- Shows the set dose on a sleeve's scale, and is the outer jaw of the clamp that holds the setting. Heights are from the clamp screw's axis.
- Slides in a flat track 14.4 mm wide, along a slot 4.5 mm wide through a 2.5 mm wall. It mustn't turn when the screw is tightened.
- At the 30 ml setting it must stop against the slot's lower end, 5.2 mm below the axis. The 30 ml mark is then 5.6 mm above the axis. The marks lie left of the slot.
- The inner jaw reaches 1.1 mm into the slot, from 6 to 10 mm above the axis.
- An M3 screw passes through. A disc spring, 8 mm across, stands on the pointer with about 180 N.
- 15 to 40 °C; 10,000 a year.

The pointer is pressed flat on its track and read against marks, so it is a plain black PP plate, moulded and parted at its back face.

It is 13.5 mm wide in the 14.4 mm track, 11 mm high and 3 mm thick. The straight top edge is 5.5 mm above the screw and is the reading edge. Outside the slot the back has about 90 mm² of contact: 180 / 90 = 2 N/mm², which PP bears with some creep. The disc spring is wider than the slot, so its force goes down beside the slot.

Two pegs on the back, 4.2 mm wide in the 4.5 mm slot, keep the plate from turning with the screw. Their outer edges are 5.2 mm from the axis. The lower one therefore meets the slot's end at the 30 ml setting, and the upper one stays clear of the inner jaw. They are 1.4 mm long, well within the wall. The screw's hole is 3.3 mm.

The part in OpenSCAD (millimetres):

```openscad
// Pointer.

$fn = 96;

SCREW_D = 3;
SLOT_BOTTOM = -5.2;
POINTER_W = 14;
POINTER_H = 11;
POINTER_T = 3;
TAPER = 2;
PEG_W = 4.2;
PEG_H = 2.4;
PEG_L = 1.4;

eps = 0.01;

x = POINTER_W / 2;
y = POINTER_H / 2;

// its top edge is read against the ticks
outline = [[x, y], [-x + 0.5, y], [-x + 0.5, -1], [-2.5, -y], [x, -y]];
radii = [0.6, 0.4, 1, 1, 1];

function unit(v) = v / norm(v);

// centre of the arc of radius r that rounds corner p between a and b
function arc_centre(a, p, b, r) =
    let (u = unit(a - p), v = unit(b - p))
    p + (u + v) * r / abs(cross(u, v));

module pointer() {
    n = len(outline);
    hull()
        for (i = [0 : n - 1])
            translate(arc_centre(outline[(i + n - 1) % n], outline[i],
                                 outline[(i + 1) % n], radii[i]))
                cylinder(h = POINTER_T, r1 = radii[i],
                         r2 = radii[i] - POINTER_T * tan(TAPER));
}

// pegs ride in the slot
module pegs() {
    for (side = [-1, 1])
        translate([-PEG_W / 2, side * (-SLOT_BOTTOM - PEG_H / 2) - PEG_H / 2, -PEG_L])
            cube([PEG_W, PEG_H, PEG_L + eps]);
}

difference() {
    union() {
        pointer();
        pegs();
    }
    translate([0, 0, -PEG_L - eps])
        cylinder(h = PEG_L + POINTER_T + 2 * eps, d = SCREW_D + 0.3);
}
```
